The spray tank of a farm drone is a thin blown HDPE shell. It needs two strong threaded openings, one for the outlet and one for the drain.

1. Datum: the tank's outer face, at the centre of a 22 mm hole. The wall is 2.2 mm thick.
2. Each opening takes a bought G1/4 thread insert of stainless steel, 9 mm long, which is pressed hot into a 16 mm hole.
3. Fittings seal with a ring on the port's outer face. The largest is 24 mm across.
4. The joint to the tank must not leak or loosen. The drain is opened by hand every day.
5. Crop chemicals stay in contact with it.

Make 6,000 a year.

HDPE bonds poorly to anything but itself, so the port is HDPE too and is spin-welded to the shell. A round part suits that process.

The insert's 16 mm hole and a broad weld leave a wall 9 mm thick. Moulded that thick, HDPE would sink and hold voids, just where faces must be flat. Turned from solid bar, the port has true faces, and 6,000 a year need no mould.

The flange is 34 mm across. Outside the 22 mm hole it welds on a ring of π/4 × (34² − 22²) = 528 mm². A spigot of 21.8 mm, 2 mm long, centres it in the wall.

It stands 9 mm high, the insert's full length. A 3 mm chamfer leaves a sealing face from 16 to 28 mm across, wide enough for the 24 mm fitting.

CAD program (build123d, mm):

```python
"""Tank port. Spin-welded to the tank's wall; takes a G1/4 insert, and the fitting seals on its face."""

from build123d import *

PORT_D = 34
PORT_L = 9
PORT_HOLE = 22
PORT_BORE = 16

with BuildPart() as port:
    with BuildSketch(Plane.XZ):
        Polygon((PORT_BORE / 2, -2), (PORT_HOLE / 2 - 0.1, -2), (PORT_HOLE / 2 - 0.1, 0), (PORT_D / 2, 0), (PORT_D / 2, PORT_L - 3), (PORT_D / 2 - 3, PORT_L), (PORT_BORE / 2, PORT_L), align=None)
    revolve(axis=Axis.Z)

result = port.part
```
